In a propeller motor's end cap, the outer ring of a 6002 bearing (32 mm outside, 26.6 mm inside) has to be held against thrust of 600 N that pushes it out of its seat. Taking the bearing's exposed face as datum, the floor of the surrounding 48.7 mm recess lies 0.15 mm below it, with three M3 threads on a 40 mm circle, and an insulating disc closes the recess 3 mm above it; a 19 mm shaft collar turns in the middle. The place is dry, and 1,500 pieces are needed a year.

The piece is a flat ring in 6061-T6, its clamping face turned on the bar and its holes drilled in a jig. It sits in a dry room, so it stays uncoated.

The 28 mm bore lets it bear on the outer ring only and leaves 4.5 mm all round the turning collar. The outside of 48.5 mm drops into the recess with 0.1 mm a side. Because the bearing stands 0.15 mm proud of the floor, the retainer meets the bearing first and clamps it without a shim.

The thrust gives 600 / 3 = 200 N a screw, or 40 MPa on an M3's 5 mm², before tightening. The full 3 mm of height is used for thickness. It takes countersunk heads 1.9 mm deep, so nothing stands up under the insulating disc.

CAD program (CadQuery, mm):

```python
"""Bearing retainer."""

import cadquery as cq

EDGE = 0.3  # broken edges
THREADS = {2.5: (0.45, 2.05, 2.9), 3: (0.5, 2.5, 3.4), 4: (0.7, 3.3, 4.5), 5: (0.8, 4.2, 5.5), 8: (1.25, 6.8, 9)}
CSK_D = 6.72
ABUT_D = 28  # bore: the retainer touches the outer ring only
RETAINER_D = 48.5
RETAINER_T = 3
RETAINER_HOLES = (40, 0, 3, 3.3, 6, 7.5)
RETAINER_SCREWS = 3


retainer = (
    cq.Workplane("XY")
    .circle(RETAINER_D / 2)
    .circle(ABUT_D / 2)
    .extrude(RETAINER_T)
    .edges("%CIRCLE")
    .chamfer(EDGE)
    .faces(">Z")
    .workplane(origin=(0, 0, RETAINER_T))
    .polarArray(RETAINER_HOLES[0] / 2, RETAINER_HOLES[1], 360, RETAINER_SCREWS)
    .cskHole(THREADS[3][2], CSK_D, 90)
)

result = retainer
```
